An eight-pole servo rotor is built from these sheets, which guide the flux and hold the magnets at 4,000 rpm. The stator bore is 106.2 mm. From the shaft's centre, eight ferrite blocks 15 mm thick lie radially between 25.6 and 50.1 mm, at 0° and every 45°; each is 71.5 mm long and weighs 129 g. Rods of 6 mm run through on an 82 mm circle, midway between the blocks. The shaft's seat is 43.94 mm, with a keyway at 90° that is 6 mm wide and reaches down to radius 19.8; the sheets pass 83 N m to it over 216 mm. About 5.2 million a year.

Separate pole pieces would leak less flux, but eight loose parts a layer can't be stacked quickly. Here the poles hang on a hub ring, so one stroke of a progressive die gives a complete layer in 0.5 mm M400-50A.

Each pole's web is 1.4 mm wide. Saturated at 2 T, it leaks 1.4 × 216 × 2 = 0.6 mWb. Pole and magnet pull on it with about 35 N per mm of length, or 25 MPa.

Lips 3.6 mm long hold the magnets at the rim. A magnet pulls with 860 N, 6 N/mm on each lip; even at the lip's edge this bends its 1.15 mm root to only about 100 MPa.

The poles are crowned, from 105 mm diameter at their middle to about 1 mm lower at the edges, which smooths the torque. The sheets are bonded to the shaft, so a tab 5.9 mm wide only sets their angle in the keyway. The 6.15 mm rod holes leave room for adhesive.

The model, in CadQuery:

```python
"""Rotor lamination."""

import math
import cadquery as cq

sheet = 0.5
rotor_d, poles, crown_drop = 105, 8, 1
magnet_t = 15
magnet_in = 25.6
magnet_out = 50.1
magnet_play = 0.1
rod_r, rod_d = 41, 6
rotor_bore = 44
key_w = 6
key_depth = 2.2


def polar(r, angle):
    return r * math.cos(math.radians(angle)), r * math.sin(math.radians(angle))


def around(r, count, first=0):
    return [polar(r, first + 360 * k / count) for k in range(count)]


rod_spots = around(rod_r, poles, 180 / poles)


def outline(corners, height):
    """A plate through corners (u, v) or (u, v, radius)."""
    plate = cq.Workplane("XY").polyline([c[:2] for c in corners]).close().extrude(height)
    for u, v, radius in (c for c in corners if len(c) == 3):
        plate = plate.edges("|Z").edges(cq.selectors.NearestToPointSelector((u, v, height / 2))).fillet(radius)
    return plate


def pocket_corners():
    """A magnet's pocket: lips hold the magnet at the rim, and a flux barrier at the root leaves the pole a web of 1.4."""
    half, root = magnet_t / 2 + magnet_play, magnet_in - magnet_play
    barrier = lambda u: u * math.tan(math.pi / poles) - 0.75
    side = [(root, 5), (root - 1.2, 5.8, 0.4), (root - 2.4, barrier(root - 2.4), 0.4), (root + 1, barrier(root + 1), 0.5), (root + 4, half),
            (magnet_out + magnet_play, half), (magnet_out + magnet_play, 4), (rotor_d / 2 + 1, 4)]
    return [(c[0], -c[1], *c[2:]) for c in side] + side[::-1]


def crown_points(pole):
    """Start, middle and end of a pole's crowned face; it ends over the magnets, where the pockets cut it off."""
    middle, half = (pole + 0.5) * 360 / poles, 180 / poles
    edge = rotor_d / 2 - crown_drop * 1.5
    return polar(edge, middle - half), polar(rotor_d / 2, middle), polar(edge, middle + half)


tab_w = key_w - 0.1
tab_depth = key_depth - 0.3
rod_hole = rod_d + 0.15

# The eight pole pieces of a layer hang on a hub ring, so that they are stamped and stacked as one sheet
pocket = outline(pocket_corners(), sheet)

crown = cq.Workplane("XY").moveTo(*crown_points(0)[0])
for pole in range(poles):
    _, middle, end = crown_points(pole)
    crown = crown.threePointArc(middle, end)

part = (
    crown.close()
    .moveTo(0, 0).circle(rotor_bore / 2)
    .pushPoints(rod_spots).circle(rod_hole / 2)
    .extrude(sheet)
)
tab = (
    cq.Workplane("XY")
    .box(tab_w, 2.5, sheet, centered=(True, False, False))
    .translate((0, rotor_bore / 2 - tab_depth, 0))
)
part = part.union(tab)
for pole in range(poles):
    part = part.cut(pocket.rotate((0, 0, 0), (0, 0, 1), 360 * pole / poles))

result = part
```
